In a robot arm's large joint, this hollow shaft takes the motor's torque to a strain wave gear. Positions run from the gear's input face toward the brake.

- Gear input: bore 29 below the face, four M3 threads on a 57 mm circle.
- Motor magnets: bore 48, 63 outside, from 7 to 37, bonded on after the shaft is bolted to the gear, since they cover the screws.
- Ball bearing 30 x 42 x 7, from 41 to 48. It goes on after the shaft is bolted to the gear, whose thin bearing can't take a pressing force.
- Brake disc, from 52 to 58: bore 29 with two flats 27.1 apart; it must slide.
- Encoder ring: bore 29, from 71 to 77.
- Small bearing, 23 outside and 4 wide, inside the end at 76.
- A cable sleeve 18 mm across runs through the middle and hardly turns.
- 2,000 rpm, 12 N m peak, brake 3.5 N m.
- 200 a year.

Every seat shares one axis, so this is a turned part, in free-cutting steel. It expands with the steel bearing rings, which keeps the bonded joints sound.

A 15 mm stub centres the shaft in the gear, and a 64 mm flange, 2.5 mm thick, takes the four screws. A 50 mm shoulder stops the magnets at 7 mm, and a 32.5 mm one stops the bearing at 41.

The bearing seat is 29.975 mm. The ring slides on by hand and is held with retaining compound, so no press force reaches the gear. Beyond it the shaft drops to 28.95 mm, and the bearing passes freely.

Two milled flats, 26.95 mm apart, drive the brake disc and let it float. They run out to the end, so the disc can be slid on. The 21.5 mm bore clears the sleeve by 1.75 mm all round. A recess 4 mm deep holds the small bearing and leaves about 2 mm of wall under the flats.

The model, in build123d:

```python
"""Shoulder rotor shaft. Z runs toward the brake, and the gear's input face lies at z = 73."""

import math
from types import SimpleNamespace as Sizes
from build123d import *

def polar(radius, angle):
    return radius * math.cos(math.radians(angle)), radius * math.sin(math.radians(angle))


def circle_of(d, count, start=0):
    return [polar(d / 2, start + 360 * k / count) for k in range(count)]


def both(x, y):
    return [(x, y), (x, -y)]


RUN = 0.05
CLEAR = {3: 3.4, 4: 4.5, 5: 5.5, 6: 6.6, 8: 9, 10: 11, 12: 13.5, 16: 17.5}  # ISO 273 medium
SHOULDER = Sizes(name="Shoulder", barrel=146, length=168, wall=5, mid=92, port=120, face=92, socket=99, depth=18, cap=40, radial=5, radial_l=16, dowel=20, count=8,
                 flange=135, flange_t=64, seat=71, circle=120, screw=6, screw_l=80, bolts=12, can=108.5, can_flange=5, ring=11,
                 spline=135, body=110, cup=103, cup_boss=64, teeth=(54, 71), wave=73, rollers=(70, 100, 13),
                 land=4, output=78, pilot=32, out_circle=50, out_screw=10, out_l=40,
                 input=64, stub=29, bore=21.5, stator=104, gap=64, rotor=48, motor=(80, 110), bearing=(30, 42, 7), can_end=123, posts=80, brake=16,
                 sleeve=18, steady=(17, 23, 4), bus=8, leads=(105, 120, 135), plug=(9, 19), rated=265, peak=350, speed=120)  # the drive limits the joint's peak to less than would tip the vehicle that carries the arm
BRAKE_FLANGE = 3
STANDOFF = 25
SHAFT_FLANGE = 2.5
SHAFT_FLAT = 1
CUT = Mode.SUBTRACT
CENTRE = [(0, 0)]


def shifted(points, by, closed=True):
    """The corners of a line or polygon after each side has moved to its left."""
    out = []
    for k, p in enumerate(points):
        here, before, after = (Vector(*q[:2]) for q in (p, points[k - 1], points[(k + 1) % len(points)]))
        sides = [here - before] * (closed or k > 0) + [after - here] * (closed or k < len(points) - 1)
        a, b = (Vector(-s.Y, s.X).normalized() for s in (sides[0], sides[-1]))
        out.append(tuple(here + (a + b) * (by / (1 + a.dot(b))))[:2])
    return out


def outline(points, inset=0):
    """A sketch of a polygon (x, y) or (x, y, corner radius), anticlockwise where it is inset."""
    places = shifted(points, inset)
    area = sum(a[0] * b[1] - a[1] * b[0] for a, b in zip(places, places[1:] + places[:1]))
    with BuildSketch() as sketch:
        Polygon(*(places if area > 0 else places[::-1]), align=None)
        for p, place in zip(points, places):
            if len(p) > 2 and p[2]:
                fillet(sketch.vertices().sort_by_distance((*place, 0))[0], max(p[2] - inset, 1))
    return sketch.sketch


def pad(sketch, z0, z1, on=Plane.XY, mode=Mode.ADD):
    """Extrudes a sketch between two heights over a plane."""
    extrude(on.offset(z0) * sketch, amount=z1 - z0, dir=on.z_dir, mode=mode)


def block(length, width, z0, z1, at=CENTRE, r=0, on=Plane.XY, mode=Mode.ADD):
    with BuildSketch() as sketch:
        with Locations(*at):
            RectangleRounded(length, width, r) if r else Rectangle(length, width)
    pad(sketch.sketch, z0, z1, on, mode)


def boss(d, z0, z1, at=CENTRE, on=Plane.XY, mode=Mode.ADD):
    with BuildSketch() as sketch:
        with Locations(*at):
            Circle(d / 2)
    pad(sketch.sketch, z0, z1, on, mode)


def bore(d, z0, z1, at=CENTRE, on=Plane.XY):
    boss(d, z0, z1, at, on, CUT)


def turned(*rows, on=Plane.XY, mode=Mode.ADD):
    """Revolves a section of (diameter, z) or (diameter, z, corner radius) about the plane's Z."""
    section = on.location * (Plane.XZ * outline([(row[0] / 2, *row[1:]) for row in rows]))
    revolve(section, Axis(on.origin, on.z_dir), mode=mode)


def wave_bolts(j):
    return circle_of(j.rotor + 9, 4, 45)


def bearing_span(j):
    return j.can_end - 2 - j.bearing[2], j.can_end - 2


def drive_z(j):
    return j.can_end + BRAKE_FLANGE + STANDOFF


def shaft_flats(j):
    """Across the two flats by which the brake disc holds the shaft, and where they start."""
    return j.bearing[0] - 1 - 2 * SHAFT_FLAT, j.can_end + 1


j = SHOULDER

(m0, m1), (low, top), end, seat, face = j.motor, bearing_span(j), drive_z(j) - 2, j.rotor - RUN, j.wave
d, stub, land = j.bearing[0] - RUN / 2, j.stub - RUN / 2, j.bearing[0] - 1 - RUN  # magnets and encoder ring are bonded on, as their makers ask
# The bearing slides on against its shoulder with retaining compound, since a press would load the wave generator's thin bearing
(flats, start), cup = shaft_flats(j), j.steady[1] + RUN / 2
with BuildPart() as shaft:
    turned((j.bore, face - 15), (j.stub - 1, face - 15), (stub, face - 14.5), (stub, face), (j.input, face), (j.input, face + SHAFT_FLANGE),
           (j.rotor + 2, face + SHAFT_FLANGE), (j.rotor + 2, m0), (seat, m0), (seat, m1), (d + 2.5, m1 + 1), (d + 2.5, low), (d, low), (d, top + 1),
           (land, top + 2), (land, end - 0.5), (land - 1, end), (cup + 0.6, end), (cup, end - 0.3), (cup, end - j.steady[2]), (j.bore, end - j.steady[2]))
    bore(CLEAR[3], face, face + SHAFT_FLANGE, wave_bolts(j))
    block(d, 4, start, end, both(0, (flats - RUN) / 2 + 2), mode=CUT)

result = shaft.part
```
